Design the gear that turns a casting ladle's tilting shaft. Its mate is a 20-tooth pinion of module 2.5 at 100 mm centres.

Measure along the shaft from the front face of a ball bearing, whose inner ring is 32 mm across. The shaft is 25 mm thick up to a shoulder at 27 mm and has an 8 × 7 × 25 key. The pinion's teeth reach from 3 to 28 mm, and a switch cam turns from 30 mm onward. A slip clutch caps the shaft's torque at 120 N m; 60 N m is the rating. It turns less than one revolution back and forth, at about 8 rpm, in a dry room with grease on the teeth. Make 200 each year.

Centres of 100 mm with a 50 mm pinion leave a pitch circle of 150 mm, so 60 teeth. At 120 N m they carry 120 / 0.075 = 1.6 kN over 22 mm of width. That presses the flanks with 190 × 2.5 × √(1600 / (22 × 50) × 4 / 3) = 660 MPa while the clutch slips, and with 470 MPa at the rating. Plain C45 without hardening endures about 530 MPa, and more in a rare slip, so it will do, and no grinding follows.

The blank is turned, its keyway broached and its teeth hobbed. The teeth lie from 5 to 27 mm, inside the pinion's width at both ends, so small axial errors don't narrow the contact.

The gear is held between shaft shoulder and bearing. A 40 mm hub fills the gap behind the teeth and ends in a 1 mm step of 31 mm, which touches the bearing's inner ring only. At the key, 120 / 0.0125 = 9.6 kN on 17 × 3 mm of keyway is 188 MPa, below C45's yield.

CAD program (CadQuery, mm):

```python
"""Tilt gear. z runs along the shaft from the bearing toward the cam; the bearing's front face lies at z = -273."""

import math
import cadquery as cq

KEYS = {4: (4, 2.5, 1.8), 5: (5, 3, 2.3), 6: (6, 3.5, 2.8), 8: (7, 4, 3.3), 16: (10, 6, 4.3)}  # DIN 6885 by width: height, depth in shaft, in hub
CASE_DEPTH = 273
SPUR_MODULE = 2.5
BACKLASH = 0.1
TILT_TEETH = 60
TILT_SEAT = 25
TILT_GEAR_FRONT = -246
TILT_GEAR_REAR = -268
TILT_BEARING, TILT_RING = -CASE_DEPTH, 31  # a hub touches its bearing's inner ring only
TILT_HUB = 40
TILT_KEY_WIDTH = 8


def tooth_gap(module, teeth, z, length):
    """One gap between involute teeth of 20 degrees; a tooth points along +x."""
    pitch, pressure = module * teeth / 2, math.radians(20)
    base, root, tip = pitch * math.cos(pressure), pitch - module * 1.25, pitch + module * 1.2
    half = (math.pi / 2 - BACKLASH / module) / teeth + math.tan(pressure) - pressure

    def flank(r, side):
        roll = math.acos(base / r)
        angle = math.pi / teeth + side * (math.pi / teeth - half + math.tan(roll) - roll)
        return r * math.cos(angle), r * math.sin(angle)

    radii = [root + (tip - root) * (k / 5) ** 1.5 for k in range(6)]
    lower = [flank(r, -1) for r in radii]
    upper = [flank(r, 1) for r in reversed(radii)]
    middle = (root * math.cos(math.pi / teeth), root * math.sin(math.pi / teeth))
    return (
        cq.Workplane("XY", origin=(0, 0, z))
        .moveTo(*lower[0])
        .spline(lower[1:], includeCurrent=True)
        .lineTo(*upper[0])
        .spline(upper[1:], includeCurrent=True)
        .threePointArc(middle, lower[0])
        .close()
        .extrude(length)
    )


# The half section of the turned piece, in the XZ plane
ring, hub, seat = TILT_RING / 2, TILT_HUB / 2, TILT_SEAT / 2
tip = SPUR_MODULE * (TILT_TEETH + 2) / 2
gear = (
    cq.Workplane("XZ")
    .polyline([
        (ring, TILT_BEARING),
        (ring, TILT_BEARING + 1),
        (hub - 0.5, TILT_BEARING + 1),
        (hub, TILT_BEARING + 1.5),
        (hub, TILT_GEAR_REAR),
        (tip - 1, TILT_GEAR_REAR),
        (tip, TILT_GEAR_REAR + 1),
        (tip, TILT_GEAR_FRONT - 1),
        (tip - 1, TILT_GEAR_FRONT),
        (seat + 0.4, TILT_GEAR_FRONT),
        (seat, TILT_GEAR_FRONT - 0.4),
        (seat, TILT_BEARING + 0.4),
        (seat + 0.4, TILT_BEARING),
    ])
    .close()
    .revolve(360, (0, 0, 0), (0, 1, 0))
)

gap = tooth_gap(SPUR_MODULE, TILT_TEETH, TILT_GEAR_REAR, TILT_GEAR_FRONT - TILT_GEAR_REAR).val()
gaps = cq.Workplane("XY").polarArray(0, 0, 360, TILT_TEETH).eachpoint(lambda loc: gap.moved(loc))

hub_keyway = cq.Workplane("XY", origin=(0, 0, TILT_BEARING)).box(
    seat + KEYS[TILT_KEY_WIDTH][2],
    TILT_KEY_WIDTH,
    TILT_GEAR_FRONT - TILT_BEARING,
    centered=(False, True, False),
)

result = gear.cut(gaps).cut(hub_keyway)
```
